This piece joins a bought swivel castor to the front beam of a warehouse robot. Datum: the middle of the castor plate's top face, x outboard, z up.

- The castor plate is 90 × 90 × 6 mm, with four holes for M8 on a 70 mm square. The screws are M8 × 16 and come from below.
- The beam is an S355 plate 15 mm thick, standing on edge along x and centred on y = 0. Above the castor it runs outboard as far as x = 42. Its lower edge will be cut to suit your height.
- The castor carries up to 3.3 kN. Its wheels trail 25 mm from the swivel axis and may point any way.

Dry hall, steel beam, 1,000 pieces a year.

The beam is only 15 mm thick and can't take screws 70 mm apart, so a flat plate spreads the load and is welded under it. S355 matches the beam and welds without preheating.

The plate is 100 mm square, 5 mm larger than the castor's all round, which leaves 15 mm from each screw's axis to the edge.

Thickness follows from the screws. An M8 × 16 through 6 mm leaves 10 mm, so a 10 mm pad uses the whole thread and no screw end stands out on top.

The worst case for bending is a castor that trails across the beam. The load then acts 25 mm from the beam's middle, or 17.5 mm from its face: 3,300 × 17.5 / (100 × 10²/6) = 35 MPa.

The blank is laser cut with 4 mm corners. The threads are cut after welding, so heat and spatter can't spoil them.

The part in CadQuery (millimetres):

```python
"""Castor pad."""

import cadquery as cq

PAD_W = 100
PAD_T = 10
CASTOR_PITCH = 70

result = (
    cq.Workplane("XY")
    .box(PAD_W, PAD_W, PAD_T, centered=(True, True, False))
    .edges("|Z")
    .fillet(4)
    .faces(">Z")
    .workplane(origin=(0, 0, PAD_T))
    .rarray(CASTOR_PITCH, CASTOR_PITCH, 2, 2)
    .hole(8)
)
```
